We need the outer housing of a window cleaning robot, which users lift off the glass by its two long flanks. Origin mid-robot, z up from the glass, mm.

- Chassis below: seam z=33.5, ends R68 about x=±73.5, waist 123. It carries a tongue 1 thick and 2 high, its outside 1.2 in from the face. Tapping screws 2.9 × 9.5, heads seated at z=48.2, come up through posts ending at z=50: (±126,±22), ±(24,52.3).
- Bezel above: sits on an oval, R38.4 about x=±64.3, at z=77.2, falling 1° toward +x. Its 4.8 mm bosses end at z=72.5: (−80,±20), (0,±28), (74,±22), screwed from inside, 2.2 × 6.5. The bezel's gate is on the end of the boss at (0,28), at y=29.6, and leaves a stub of under 0.6.
- Button board: 1.6 thick, underside z=73.6, tapping screws 2.2 × 6.5 at (49,8), (72,−8); its leads go down near x=32.
- Fan motor, 35.8 across, stands up to z=75.5 at the origin.
- Battery top z=50.3 at (−70,44.8); it must not lift.
- Cord bushing at x=−122.6: hole 6.4 with flats 5.8, panel 1.6, head 9.2 across and 5 high, out of sight.

Yearly need: 50,000.

A large visible cover with bosses inside is a case for injection moulding, and ABS gives a good surface and holds tapping screws. The wall is 2.2 mm. The rim is cut back inside to lap the chassis's tongue with 0.2 mm of play, which hides the joint and locates the two.

Hands need a hold on wet plastic, so each flank has a recess 93 mm long and 0.8 mm deep with 19 upright ribs. These undercut the mould's opening, and each flank takes a slide.

A 2 mm deck under the bezel carries the button board's two bosses, with openings for the fan motor's end and the leads. The bezel's bosses stand in shallow recesses in the deck, so they locate it before the screws go in. Six pillars reach down to the chassis posts at z = 50. Two ribs end 0.2 mm above the battery and keep it down. They start at z = 68, inside the roof, which is up to about z = 66.5 high over their inner ends. From z = 65, about 1 mm of each rib's inner end would stop short of the roof and trap the core in the gap above it. The cord's bushing sits at the bottom of a 10 mm well with a rounded lip, below the outside surface.

The model, in FreeCAD:

```python
"""Shell."""

import math
import FreeCAD as App
import Part
from FreeCAD import Vector

END_X, END_R, WAIST = 73.5, 68, 61.5  # plan at the seam: centres and radius of the ends, half width in the middle
FOOT, SEAM, TOP = 18.5, 33.5, 82  # heights of the skirt's lower edge, the seam and the cover
BAND_DRAFT = 0.7
NECK_X, NECK_R = 64.3, 38.4  # the oval neck where the bezel sits
NECK_Z, NECK_FALL = 77.2, 1  # that seat's height in the middle, and its fall toward the button in degrees
SHOULDER = [(2.5, 1, 54, 54), (0, 1, 57.8, 56.8), (-3.5, 1, 61, 59.5), (-1, 0.72, 65.2, 61.3), (0, 0.48, 68.2, 62.2), (3, 0.14, 70.8, 63.2),
            (3, 0.02, 72.2, 65), (1.6, 0, 74, 68.5), (0.6, 0, 77, 74), (-0.3, 0, 81, 81)]
GRIP_L, GRIP_TOP, GRIP_CORNER, GRIP_DEEP = 93, 74.6, 5, 0.8  # recess in each flank
RIBS, RIB_PITCH, RIB_W, RIB_TOP, RIB_L = 19, 4.5, 1.4, 73, 7
WELL_X = -122.6
WELL_D = 10
WELL_LIP = 0.8
WALL, SKIN, DRAFT = 1.8, 2.2, 1  # inner walls, outer walls, usual draft
TONGUE, TONGUE_H, GAP = 1, 2, 0.2  # lap of base and shell, and the play between mouldings
PILOT = 2.3
BOSS = 6.2
SMALL_PILOT = 1.7
SMALL_CLEAR = 2.5
SMALL_BOSS = 4.8
FLOOR = FOOT + WALL
POST_TOP = 50
POSTS = [(126, 22), (126, -22), (-126, 22), (-126, -22), (24, 52.3), (-24, -52.3)]
DECK, DECK_T = 73, 2  # the shell's roof under the bezel
WELL_FLOOR, WELL_T = 60, 1.6
BEZEL_SCREWS = [(x, side * y) for x, y in ((-80, 20), (0, 28), (74, 22)) for side in (1, -1)]  # driven from inside the shell
BEZEL_FOOT = DECK - 0.5  # its bosses stand in recesses of the deck
BEZEL_GATE, GATE_ROOM = (0, BEZEL_SCREWS[2][1] + (SMALL_BOSS + SMALL_PILOT) / 4), 0.6  # on a boss's end, over a pocket that takes its vestige
LEAD_WINDOW = (36, 13)  # reach and half width of the deck's opening for the leads
FAN_D = 35.8
KEY_Z = 73.6
KEY_SCREWS = [(49, 8), (72, -8)]
BATTERY = (-70, 44.8)
CELL_D = 14.5
TAPE_T = 1
BATTERY_Z = FLOOR + TAPE_T


def lean(height, angle=DRAFT):
    return abs(height) * math.tan(math.radians(angle))


def polar(r, angle):
    return r * math.cos(math.radians(angle)), r * math.sin(math.radians(angle))


def arc(a, b, c):
    return Part.Arc(Vector(*a), Vector(*b), Vector(*c)).toShape()


def prism(outline, z0, z1):
    face = Part.Face(Part.Wire(outline))
    return face.translated(Vector(0, 0, z0)).extrude(Vector(0, 0, z1 - z0))


def drafted(outline, z0, z1, angle=DRAFT):
    """The outline at z0, drawn to z1 and narrowing on the way."""
    walls = []
    for edge in outline:  # smooth and counterclockwise
        start = edge.valueAt(edge.FirstParameter)
        inward = Vector(0, 0, 1).cross(edge.tangentAt(edge.FirstParameter))
        foot = start + Vector(0, 0, z0)
        slope = Part.makeLine(foot, foot + inward * lean(z1 - z0, angle) + Vector(0, 0, z1 - z0))
        if isinstance(edge.Curve, Part.Circle):
            sweep = math.degrees(edge.LastParameter - edge.FirstParameter)
            walls.append(slope.revolve(edge.Curve.Center, edge.Curve.Axis, sweep))
        else:
            walls.append(slope.extrude(edge.valueAt(edge.LastParameter) - start))
    caps = []
    for z in (z0, z1):
        rim = [e for wall in walls for e in wall.Edges if all(abs(v.Z - z) < 1e-5 for v in e.Vertexes)]
        caps.append(Part.Face(Part.Wire(rim)))
    return Part.makeSolid(Part.makeShell(walls + caps))


def pegs(points, d, z0, z1, angle=DRAFT):
    """A round peg at each point, d across at z0 and narrowing toward z1."""
    row = []
    way = Vector(0, 0, 1 if z1 > z0 else -1)
    for x, y in points:
        if angle:
            row.append(Part.makeCone(d / 2, d / 2 - lean(z1 - z0, angle), abs(z1 - z0), Vector(x, y, z0), way))
        else:
            row.append(Part.makeCylinder(d / 2, abs(z1 - z0), Vector(x, y, z0), way))
    return row


def oblong(x0, x1, y0, y1, r):
    corners = []
    for x, y, a in ((x1 - r, y0 + r, -90), (x1 - r, y1 - r, 0), (x0 + r, y1 - r, 90), (x0 + r, y0 + r, 180)):
        points = [Vector(x, y, 0) + Vector(*polar(r, a + turn)) for turn in (0, 45, 90)]
        corners.append(Part.Arc(*points).toShape())
    outline = []
    for corner, following in zip(corners, corners[1:] + corners[:1]):
        outline.append(corner)
        outline.append(Part.makeLine(corner.valueAt(corner.LastParameter), following.valueAt(following.FirstParameter)))
    return outline


def oval(length, width):
    x, r = (length - width) / 2, width / 2
    return [arc((x, -r), (x + r, 0), (x, r)),
            Part.makeLine(Vector(x, r, 0), Vector(-x, r, 0)),
            arc((-x, r), (-x - r, 0), (-x, -r)),
            Part.makeLine(Vector(-x, -r, 0), Vector(x, -r, 0))]


WAIST_R = (END_X**2 + WAIST**2 - END_R**2) / (2 * (END_R - WAIST))
WAIST_ANGLE = math.degrees(math.atan2(END_X, WAIST + WAIST_R))


def plan(inset=0):
    """Two round ends and the hollow arcs of the waist."""
    r = END_R - inset
    x, y = polar(r, 90 + WAIST_ANGLE)
    x += END_X
    outline = []
    for side in (1, -1):
        outline.append(arc((side * x, -side * y), (side * (END_X + r), 0), (side * x, side * y)))
        outline.append(arc((side * x, side * y), (0, side * (WAIST - inset)), (-side * x, side * y)))
    return outline


def half_width(x):
    if abs(x) < WAIST_R * math.sin(math.radians(WAIST_ANGLE)):
        return WAIST + WAIST_R - math.sqrt(WAIST_R**2 - x * x)
    return math.sqrt(END_R**2 - (abs(x) - END_X) ** 2)


def shoulder(inset=0):
    """The shell's crown from the band up to the neck: high along the middle, low at the flanks."""
    quarter = [(Vector(END_X, 0, 0) + Vector(*polar(END_R, a)), Vector(NECK_X, 0, 0) + Vector(*polar(NECK_R, a))) for a in range(0, 90, 10)]
    quarter += [(Vector(END_X * k / 8, half_width(END_X * k / 8), 0), Vector(NECK_X * k / 8, NECK_R, 0)) for k in range(8, -1, -1)]
    half = quarter + [(Vector(-p.x, p.y, 0), Vector(-q.x, q.y, 0)) for p, q in quarter[-2::-1]]
    stations = half + [(Vector(p.x, -p.y, 0), Vector(q.x, -q.y, 0)) for p, q in half[-2:0:-1]]
    rings = [[] for _ in SHOULDER]
    for band, neck in stations:
        endness = (max(abs(band.x) - GRIP_L / 2, 0) / (END_X + END_R - GRIP_L / 2)) ** 1.4
        line = [Vector(out + share * (band - neck).Length, flank + (end - flank) * endness, 0) for out, share, end, flank in SHOULDER]
        outward = (band - neck).normalize()
        for k, point in enumerate(line):
            if 0 < k < len(line) - 1:
                way = ((point - line[k - 1]).normalize() + (line[k + 1] - point).normalize()).normalize()
                point = point + Vector(-way.y, way.x, 0) * inset
            else:
                point = point + Vector(-inset * (1 if k else 1.2), 0, 0)
            rings[k].append(neck + outward * point.x + Vector(0, 0, point.y))
    wires = []
    for ring in rings:
        curve = Part.BSplineCurve()
        curve.interpolate(Points=ring, PeriodicFlag=True, Parameters=[float(k) for k in range(len(ring) + 1)])
        wires.append(Part.Wire(curve.toShape()))
    return Part.makeLoft(wires, True, False, False, 8)


def crowned(inset, z0):
    """The upright band from z0, closed by the shoulder."""
    body = shoulder(inset).fuse(Part.makeBox(320, 180, SHOULDER[0][2] - z0, Vector(-160, -90, z0)))
    return body.common(drafted(plan(inset - lean(SEAM - z0, BAND_DRAFT)), z0, TOP, BAND_DRAFT))


NECK_SEAT = App.Placement(Vector(0, 0, NECK_Z), App.Rotation(Vector(0, 1, 0), NECK_FALL))


def grips():
    """What the two flank recesses take away; the ribs stay."""
    reach = END_R + 4
    bottom = SHOULDER[0][2] + 1
    recess = Part.makeBox(GRIP_L, 2 * reach, GRIP_TOP - bottom, Vector(-GRIP_L / 2, -reach, bottom))
    corners = [e for e in recess.Edges if e.CenterOfMass.z > GRIP_TOP - 0.01 and abs(e.CenterOfMass.x) > 1]
    recess = recess.makeFillet(GRIP_CORNER, corners)
    rib = prism(oval(RIB_L, RIB_W), -reach, reach)
    rib = rib.rotated(Vector(0, 0, 0), Vector(1, 0, 0), 90).rotated(Vector(0, 0, 0), Vector(0, 1, 0), 90)
    ribs = [rib.translated(Vector((k - (RIBS - 1) / 2) * RIB_PITCH, 0, RIB_TOP - RIB_L / 2)) for k in range(RIBS)]
    return recess.cut(ribs).cut(shoulder(GRIP_DEEP))


def cord_hole():
    # for the strain relief: 6.4 with flats 5.8 apart
    z = WELL_FLOOR - WELL_T
    hole = Part.makeCylinder(3.2, WELL_T, Vector(WELL_X, 0, z))
    return hole.common(Part.makeBox(7, 5.8, WELL_T, Vector(WELL_X - 3.5, -2.9, z)))


def make_shell():
    rim = oval(2 * (NECK_X + NECK_R - SKIN) + 1, 2 * (NECK_R - SKIN) + 1)

    room = crowned(SKIN, SEAM - 1)
    room = room.cut(Part.makeBox(320, 180, 20, Vector(-160, -90, DECK - DECK_T)))
    room = room.cut(pegs(POSTS, BOSS, POST_TOP, DECK, -0.5))
    room = room.cut(pegs(KEY_SCREWS, SMALL_BOSS, DECK - 7, DECK, -DRAFT))
    for x in (BATTERY[0] - 12, BATTERY[0] + 12):  # ribs that keep the battery down; they start inside the roof, so that no gap traps the core
        room = room.cut(drafted(oblong(x - 0.8, x + 0.8, BATTERY[1] - 6, BATTERY[1] + 6, 0.5), DECK - 5, BATTERY_Z + 2 * CELL_D + 0.2, 0.7))
    room = room.cut(pegs([(WELL_X, 0)], WELL_D + 2 * WELL_T - 0.2, WELL_FLOOR - WELL_T, DECK, -DRAFT))

    shell = crowned(0, SEAM)
    above = Part.makeBox(320, 180, 20, Vector(-160, -90, 0))
    above.Placement = NECK_SEAT.multiply(App.Placement(Vector(-160, -90, 0), App.Rotation())) if above.BoundBox.XMin > -1 else NECK_SEAT
    shell = shell.cut(above)
    shell = shell.cut(grips())
    shell = shell.cut(room)
    shell = shell.cut(drafted(rim, TOP, DECK))
    shell = shell.cut(prism(plan(SKIN - TONGUE - GAP), SEAM, SEAM + TONGUE_H + 2 * GAP))
    shell = shell.fuse(pegs(KEY_SCREWS, SMALL_BOSS, DECK, KEY_Z, 0))
    shell = shell.cut(pegs([(WELL_X, 0)], WELL_D, DECK, WELL_FLOOR)).removeSplitter()
    lip = [e for e in shell.Edges if e.BoundBox.ZMin > WELL_FLOOR + 1
           and all(math.hypot(v.X - WELL_X, v.Y) < WELL_D / 2 + 0.1 for v in e.Vertexes)]
    shell = shell.makeFillet(WELL_LIP, lip)
    shell = shell.cut(cord_hole())
    shell = shell.cut(pegs([(0, 0)], FAN_D + 6, DECK, DECK - DECK_T, 0))  # the fan motor's end stands through the deck
    shell = shell.cut(prism(oblong(0, LEAD_WINDOW[0], -LEAD_WINDOW[1], LEAD_WINDOW[1], 3), DECK - DECK_T, DECK))
    for posts, deep in ((POSTS[:4], 12), (POSTS[4:], 9.5)):
        shell = shell.cut(pegs(posts, PILOT + 0.1, POST_TOP, POST_TOP + deep, 0.5))
    shell = shell.cut(pegs(KEY_SCREWS, SMALL_PILOT, KEY_Z, DECK - 5.7, 0))
    shell = shell.cut(pegs(BEZEL_SCREWS, SMALL_BOSS + 2 * GAP, BEZEL_FOOT, DECK, -20))
    shell = shell.cut(pegs(BEZEL_SCREWS, SMALL_CLEAR + GAP, DECK - DECK_T, DECK, 0))
    shell = shell.cut(pegs([BEZEL_GATE], 2.4, BEZEL_FOOT - GATE_ROOM, DECK, 0))
    return shell.removeSplitter()


result = make_shell()
Part.show(result)
```
